- Needed: the cover for the upright tail window of a sealed robot hull. It also holds the pull knob that frees the brakes and a membrane vent that evens out the air pressure.
- Window 260 × 58 mm; positions from its middle.
- Hull threads: eight M5, x 0 and ±86 at y ±39, x ±140 at y 0. A foam seal and 1 mm steel washers lie between.
- The knob sits at the middle in a 22.5 mm hole with a key notch to IEC 60947-5-1, 3.2 mm wide. Its nut is 26 mm across flats, its sealing washer 30 mm across.
- The vent has an M12 thread and a 17 mm head. It may go anywhere clear of the knob and the window's edge.
- A hand pulls the knob with up to 100 N.
- Rain, IP54. Make 20 a year.

The pull on the knob is the only real load. The middle screws of both rows stand straight above and below it, 78 mm apart. As a beam over that span, a 100 mm wide strip of 2 mm sheet, less the 22.5 mm hole, sees 100 × 78/4 over 52 mm³, or 38 MPa. That is far below the yield of 5052 aluminium, so 2 mm is enough.

The plate is laser-cut and powder-coated, 296 × 92 mm with 22 mm corner radii, and overlaps the window by at least 17 mm for the seal.

The knob's hole has its notch cut in the same pass, reaching 12.85 mm from the centre, so the knob cannot turn in the panel. The vent's 12.2 mm hole is 80 mm to one side. There it clears the knob's nut and washer and still opens well inside the window.

The model, in build123d:

```python
"""Vent panel."""

from math import radians, tan
from build123d import *

CLEAR = {3: 3.4, 4: 4.5, 5: 5.5, 6: 6.6, 8: 9, 10: 11, 12: 13.5}
FLOOR_Z, CHIN_Z, BROW_Z, TOP_Z = 87, 156, 264, 378
NOSE_Y = 470
UPPER_ANGLE, LOWER_ANGLE = 42, 28
TOP_Y = NOSE_Y - (TOP_Z - BROW_Z) / tan(radians(UPPER_ANGLE))
FLOOR_Y = NOSE_Y - (CHIN_Z - FLOOR_Z) / tan(radians(LOWER_ANGLE))
FACETS = {
    "upper": ((TOP_Y + NOSE_Y) / 2, (TOP_Z + BROW_Z) / 2, UPPER_ANGLE, 134, (94, 60)),
    "middle": (NOSE_Y, (BROW_Z + CHIN_Z) / 2, 90, 92, (86, 39)),
    "lower": ((FLOOR_Y + NOSE_Y) / 2, (FLOOR_Z + CHIN_Z) / 2, 180 - LOWER_ANGLE, 118, (89, 50)),
}
PANEL_W, PANEL_T, PANEL_R, PANEL_END_SCREW_X = 296, 2, 22, 140
CONTROL_HOLE, CONTROL_NOTCH = 22.5, (3.2, 12.85)  # IEC 60947-5-1 panel hole; width and reach of its key notch
VENT_X = 80


def pair(pitch, at=(0, 0)):
    """Two points along x."""
    return [(at[0] + s * pitch / 2, at[1]) for s in (-1, 1)]


def panel_screws(facet):
    x, y = FACETS[facet][4]
    return [(k * x, s * y) for s in (-1, 1) for k in (-1, 0, 1)] + pair(2 * PANEL_END_SCREW_X)


def holes(d, points):
    """Round holes, to be taken from a sketch."""
    with BuildSketch() as sketch:
        with Locations(*points):
            Circle(d / 2)
    return sketch.sketch


def control_holes(d, points):
    """Holes with the key notch, for 22 mm panel parts."""
    with BuildSketch() as sketch:
        with Locations(*points):
            Circle(d / 2)
            Rectangle(*CONTROL_NOTCH, align=(Align.CENTER, Align.MIN))
    return sketch.sketch


def panel_outline(facet):
    with BuildSketch() as sketch:
        RectangleRounded(PANEL_W, FACETS[facet][3], PANEL_R)
        add(holes(CLEAR[5], panel_screws(facet)), mode=Mode.SUBTRACT)
    return sketch.sketch


with BuildPart() as panel:
    with BuildSketch():
        add(panel_outline("middle"))
        add(holes(12.2, [(VENT_X, 0)]), mode=Mode.SUBTRACT)  # M12 vent
        add(control_holes(CONTROL_HOLE, [(0, 0)]), mode=Mode.SUBTRACT)  # brake release
    extrude(amount=PANEL_T)

result = panel.part
```
